- Slanted support under the front of a fold-out seat. Folded, it is the lid of the seat's recess in a boarding ramp.
- Datum: lower rod axis. When folded, the lid's outer face must be flush with the ramp, 16 mm in front of this axis.
- Lower rod: 10 mm diameter, between recess walls 452 mm apart.
- Upper rod: 10 mm diameter, 434 mm long, with M5 threads in its ends; 624 mm up and 18 mm behind the outer face.
- The seat between the sides is 408 mm wide.
- Recess opening: from 22 mm below to 659 mm above the datum.
- The folded seat's side edges begin 6 mm behind the outer face.
- Load: 2.2 kN of compression between the rods, with 1,400 N on the seat's front edge. Wheelchair castors cross the closed lid.
- Opened by hand, outdoors. 200 a year.

The lugs decide the thickness, not buckling. A 5 mm aluminium plate, 444 mm wide, buckles at π² × 70,000 × 4,625/624² = 8.2 kN, against 2.2 kN. At 3 mm it would buckle at 1.8 kN.

The rods lie up to 15.5 mm behind the plate's middle. This adds 2,200 × 15.5 = 34 N m of bending, or about 22 MPa beside the finger hole if it is spread over the width. The stress is highest where it enters, at the lugs: 1,100 × 15.5 = 17 N m twists the 34 × 5 mm root of each upper lug to about 65 MPa of shear, and the load itself adds 10. 5052-H32 yields in shear at about 0.58 × 160 = 92 MPa, so the lugs hold, but with only a fifth in reserve. A 4 mm plate would still buckle only at 4.2 kN, but its lugs would see about 117 MPa and yield.

The plate is laser cut from 5052-H32, which bends well and resists salt. Four lugs are folded from its corners, with relief cuts beside them. Their holes are drilled in line after bending: 10.3 mm for the lower rod to pass through, 5.5 mm for the screws into the upper one.

The width leaves 4 mm to each recess wall. Folded, the seat's edges lie 1 mm behind the plate and back it under castors. A 42 mm hole near the upper end takes a finger.

The model, in CadQuery:

```python
"""Seat support, drawn folded, as the recess's lid. X across, Y up from the lower rod's axis, Z back from the lid's outer face: the axis lies at Z = 16."""

import math
import cadquery as cq

PROP_PIN = (624, 2)
PROP_HALF = 222
PROP_LENGTH = 632
PROP_SET = 16
PROP_T = 5
BENCH_ROD_D = 10


def edge_flange(half, z0, z1, thickness, corners):
    """A flange up from the edge x = half, between y = z0 and y = z1; its corners are (y, depth from the sheet's outer face, radius)."""
    r = 2 * thickness
    c = math.sqrt(0.5)
    bend = (
        cq.Workplane("XZ", origin=(half, z1, 0))
        .moveTo(0, 0)
        .threePointArc((r * c, r - r * c), (r, r))
        .lineTo(thickness, r)
        .threePointArc((thickness * c, r - thickness * c), (0, thickness))
        .close()
        .extrude(z1 - z0)
    )
    points = [(z0, r), *(corner[:2] for corner in corners), (z1, r)]
    leaf = cq.Workplane("YZ", origin=(half + thickness, 0, 0)).polyline(points).close().extrude(thickness)
    for y, depth, radius in corners:
        spot = (half + 1.5 * thickness, y, depth)
        leaf = leaf.edges("|X").edges(cq.selectors.NearestToPointSelector(spot)).fillet(radius)
    return bend.union(leaf)


t, half, relief = PROP_T, PROP_HALF - 2 * PROP_T, 5
low, high = (-8, 26), (PROP_LENGTH - 34, PROP_LENGTH)

side = [
    (half, low[0]),
    (half, low[1]),
    (half - 3, low[1]),
    (half - 3, low[1] + relief),
    (PROP_HALF, low[1] + relief),
    (PROP_HALF, high[0] - relief),
    (half - 3, high[0] - relief),
    (half - 3, high[0]),
    (half, high[0]),
    (half, high[1]),
]
prop = (
    cq.Workplane("XY")
    .polyline(side + [(-x, y) for x, y in reversed(side)])
    .close()
    .extrude(t)
    .edges("|Z and (>X or <X)")
    .fillet(2)
)

for flange in (
    edge_flange(half, *low, t, [(low[0] - 3, 14, 4), (low[0] - 3, 29, 9), (low[1], 29, 4)]),
    edge_flange(half, *high, t, [(high[0], 29, 4), (high[1] + 2, 29, 9), (high[1] + 2, 12, 4)]),
):
    prop = prop.union(flange).union(flange.mirror("YZ"))

# holes through both flanges, as (y, depth)
across = cq.Workplane("YZ")
prop = prop.cut(across.center(0, PROP_SET).circle((BENCH_ROD_D + 0.3) / 2).extrude(300, both=True))
prop = prop.cut(
    cq.Workplane("YZ").center(PROP_PIN[0], PROP_SET + PROP_PIN[1]).circle(5.5 / 2).extrude(300, both=True)
)
prop = prop.cut(cq.Workplane("XY").center(0, PROP_LENGTH - 38).circle(42 / 2).extrude(6))  # finger hole
prop = prop.cut(
    cq.Workplane("XY").pushPoints([(s * 120, PROP_LENGTH - 66) for s in (-1, 1)]).circle(6 / 2).extrude(6)
)

result = prop
```
